Two plates, 29 mm apart, form the shank of a wearable chair's leg; this is the right-hand one, 200 a year. From the knee pin, x forward and z up, in mm, it meets:
- 12 mm pins at (0, 0) and (−50, −244), the gas spring's anchor
- 6 mm dowels at x −32.5 and −67.5, z −286, −316 and −371
- M4 brace screws at (−18, −140), (−6.6, −81.1), (4.9, −22.2)
- a 3 mm spring pin at (−21, −124)
- a 9.9 mm sprung button at x −50, which locks at z −265, −285, −305 or −325 and is pressed in by fingertip from outside.

A 4 mm cable sheath crosses obliquely from outside to inside near (−23, −80). A 25 mm rubber buffer at (−50, −188) swells to about 29 mm. At worst the knee pin pulls up with 2.2 kN, the anchor pushes down with 2.7 kN, the lowest rear dowel pushes back with 0.95 kN and the button pushes up with 0.6 kN.

Flat sheet with many holes calls for laser cutting, then reaming in a jig, and a 120° countersink for the dishes of the button holes. I take 3 mm 6061, anodised. The anchor pin bears with 2,700 / (12 × 3) = 75 MPa, and the knee pin with less.

The outline is 48 mm wide round the dowels and narrows to a 15 mm radius at the knee. Between knee and anchor, a window with 6 mm corners leaves two bars in a triangle and lets the sheath through without a sharp bend. A 16 mm slot from z −216 to −130 gives the swollen buffer somewhere to go, since it would fill the whole gap. A second slot, between the lower dowels, only saves weight.

The four button holes are 10 mm and dished at 120° from outside, so that a fingertip can push the button right under the plate. A straight land of 1.4 mm remains at the inner face: 600 / (9.9 × 1.4) = 43 MPa. The dishes are what make this plate right-handed.

The part in build123d (millimetres):

```python
"""Side plate right."""

import math
from build123d import *

BAR_L = 197
PITCH, SETTINGS = 20, 4
BUTTON_HOLE = 10
BUTTON_END = 12
DISH_LAND, DISH_ANGLE = 1.4, 120  # each hole is dished from outside, for a fingertip
CRANK, BAR_FOOT = 50, -490
SHANK_SET = 2 * PITCH  # drawn out by this much from its shortest
PLATE_T = 3
KNEE_R = 15
PLATE_W, PLATE_FOOT = 48, -378
PLATE_WINDOW = [(-58, -115), (-24, -115), (-11, -40), (-24, -40)]  # the sheath's way in
PLATE_SLOTS, PLATE_SLOT_W = [(-216, -130), (-368, -337)], 16  # for lightness; the upper one gives the squeezed buffer room
RAIL_X = 17.5
RAIL_PINS = (7, 62, 92)
BRACE_FOOT = (-18, -140)
BRACE_LEAN = 11
BRACE_PITCH = 60
ANCHOR = (-CRANK, -244)
SHANK_BUTTON_Z = BAR_FOOT + BAR_L - BUTTON_END
SHANK_HOLES = [SHANK_BUTTON_Z + SHANK_SET - k * PITCH for k in range(SETTINGS)]
SHANK_PINS = [(-CRANK + way * RAIL_X, PLATE_FOOT + z) for way in (1, -1) for z in RAIL_PINS]
FOLD_ANCHOR = (-21, -124)
FOLD_PIN = 3
PIN_HOLE = 6
KNEE_HOLE = 12
M4_CLEAR = 4.5
FAR = Rot(-90, 0, 0)


def sin(a):
    return math.sin(math.radians(a))


def cos(a):
    return math.cos(math.radians(a))


def tan(a):
    return math.tan(math.radians(a))


def bearing(a, b):
    return math.degrees(math.atan2(b[1] - a[1], b[0] - a[0]))


def belted(*wheels):
    """The face inside an outline that runs anticlockwise round circles (x, y, r); r < 0 is a hollow, none a sharp corner."""
    wheels = [(*w, 0)[:3] for w in wheels]
    ways = [bearing(a, b) + math.degrees(math.asin((a[2] - b[2]) / math.dist(a[:2], b[:2]))) for a, b in zip(wheels, wheels[1:] + wheels[:1])]
    on = lambda w, way: Vector(w[0] + w[2] * sin(way), w[1] - w[2] * cos(way))
    edges = []
    for k, w in enumerate(wheels):
        if w[2]:
            turn = (ways[k] - ways[k - 1]) % math.copysign(360, w[2])
            edges.append(Edge.make_three_point_arc(on(w, ways[k - 1]), on(w, ways[k] - turn / 2), on(w, ways[k])))
        edges.append(Edge.make_line(on(w, ways[k]), on(wheels[(k + 1) % len(wheels)], ways[k])))
    return Face(Wire(edges))


def rounded(*corners):
    """The face inside anticlockwise corners (x, y), each rounded by its third number."""
    wheels = []
    for a, b, c in zip(corners[-1:] + corners[:-1], corners, corners[1:] + corners[:1]):
        turn = (bearing(b, c) - bearing(a, b) + 180) % 360 - 180
        r, way = math.copysign((*b, 0)[2], turn), bearing(a, b) + turn / 2 + 90
        wheels.append((b[0] + r / cos(turn / 2) * cos(way), b[1] + r / cos(turn / 2) * sin(way), r))
    return belted(*wheels)


def turned(*profile):
    """The half section (r, z) of a round piece, ready to revolve about z."""
    return Plane.XZ * rounded(*profile)


def dishes(frame, inside, wall, *spots):
    """The buttons' holes at (x, z) through a wall that begins at y = inside, each with its dish outside."""
    r, flare = BUTTON_HOLE / 2, (wall - DISH_LAND + 1) * tan(DISH_ANGLE / 2)
    cone = Solid.revolve(turned((0, -1), (r, -1), (r, DISH_LAND), (r + flare, wall + 1), (0, wall + 1)), 360, Axis.Z)
    return [frame * Pos(x, inside, z) * FAR * cone for x, z in spots]


def stepped(point, way, run):
    return point[0] + run * cos(way), point[1] + run * sin(way)


BRACE_SCREWS = [stepped(BRACE_FOOT, 90 - BRACE_LEAN, k * BRACE_PITCH) for k in range(3)]


def make_side_plate_left():
    """A triangle of two bars runs from the knee to the part that holds the gas spring's anchor and the dowels."""
    rear, front = -CRANK - PLATE_W / 2, -CRANK + PLATE_W / 2
    with BuildPart() as plate:
        with BuildSketch(Plane.XZ):
            add(belted((0, 0, KNEE_R), (rear + 80, -150, 80), (rear + 5, PLATE_FOOT + 5, 5), (front - 5, PLATE_FOOT + 5, 5), (front + 150, -225, -150)))
            add(rounded(*((*corner, 6) for corner in PLATE_WINDOW)), mode=Mode.SUBTRACT)
            for low, high in PLATE_SLOTS:
                with Locations((-CRANK, (low + high) / 2)):
                    SlotOverall(high - low, PLATE_SLOT_W, rotation=90, mode=Mode.SUBTRACT)
            with Locations((0, 0), ANCHOR):
                Circle(KNEE_HOLE / 2, mode=Mode.SUBTRACT)
            with Locations(*SHANK_PINS):
                Circle(PIN_HOLE / 2, mode=Mode.SUBTRACT)
            with Locations(*BRACE_SCREWS):
                Circle(M4_CLEAR / 2, mode=Mode.SUBTRACT)
            with Locations(FOLD_ANCHOR):
                Circle(FOLD_PIN / 2, mode=Mode.SUBTRACT)
        extrude(amount=PLATE_T / 2, both=True)
        add(dishes(Location(), -PLATE_T / 2, PLATE_T, *((-CRANK, z) for z in SHANK_HOLES)), mode=Mode.SUBTRACT)
    return plate.part


with BuildPart() as plate:
    mirror(make_side_plate_left(), about=Plane.XZ)

result = plate.part
```
